Each end of a gantry's moving bridge is pulled by a 15 mm wide toothed belt that runs above it, and this part links the two. The bridge's end plate is flat, with two 5.5 mm holes 26 mm apart along the belt for M5 screws from below. The belt's tooth-side face is 42.65 mm above that plate, teeth upward, and its back is 1.74 mm thick below that face. The belt is open, and its two ends meet here. A clamping jaw 61 mm long and 34 wide closes over six teeth of each end, held by two M4 screws 26 mm apart across the belt. One belt may have to pass on the drive's whole peak of 185 N, in both directions and thousands of times a day. Eighty pieces a year are required.

The belt tries to tip the post along its run: 185 N × 42.65 mm = 7.9 N m. A base 70 mm long in that direction answers it. Tipping about the far edge, even one M5 screw alone would see 7.9 N m / 48 mm = 164 N, a small part of what it is tightened to.

The top is at exactly 42.65 mm, level with the belt's tooth-side face, so the belt comes in straight from both sides and isn't lifted or pulled down. Its back lies in a groove 15.6 mm wide and 1.79 deep. The jaw then bears on the post and holds the belt by its teeth.

The width is the jaw's 34 mm. All four threads are blind, M4 from above and M5 from below. A solid aluminium block needs only two set-ups on the mill, and is left bare.

The model, in CadQuery:

```python
"""Belt post."""

import math
import cadquery as cq

GUIDE_H = 28
BELT_PITCH = 5
BELT_W = 15
PULLEY_TEETH = 20
BELT_BACK = 1.17
BELT_LAND = 0.57
PITCH_R = BELT_PITCH * PULLEY_TEETH / (2 * math.pi)
LAND_R = PITCH_R - BELT_LAND
JAW_L = 61
JAW_W = 34
JAW_SCREW = 13
X_BEAM_H = 60
X_BEAM_Z = 1858
X_SHAFT_Z = X_BEAM_Z + X_BEAM_H / 2
END_T = 12
END_Z = X_BEAM_Z - GUIDE_H - END_T
CLAMP_H = X_SHAFT_Z - LAND_R - END_Z - END_T
THREADS = {4: 0.7, 5: 0.8}  # pitch


def tap_blind(face, points, m, depth):
    """The thread, and the core hole three pitches deeper."""
    return (
        face.pushPoints(points).hole(m, depth)
        .pushPoints(points).hole(m - THREADS[m], depth + 3 * THREADS[m])
    )


BELT_BED = BELT_LAND + BELT_BACK + 0.05

part = (
    cq.Workplane("XY")
    .box(JAW_L + 9, JAW_W, CLAMP_H, centered=(True, True, False))
    .edges("|Z").fillet(3)
)
part = part.cut(
    cq.Workplane("XY", origin=(0, 0, CLAMP_H - BELT_BED))
    .box(JAW_L + 9, BELT_W + 0.6, BELT_BED, centered=(True, True, False))
)
part = tap_blind(
    part.faces(">Z").workplane(origin=(0, 0, CLAMP_H)),
    [(0, -JAW_SCREW), (0, JAW_SCREW)], 4, 10,
)
part = tap_blind(
    part.faces("<Z").workplane(origin=(0, 0, 0)),
    [(-JAW_SCREW, 0), (JAW_SCREW, 0)], 5, 12,
)

result = part
```
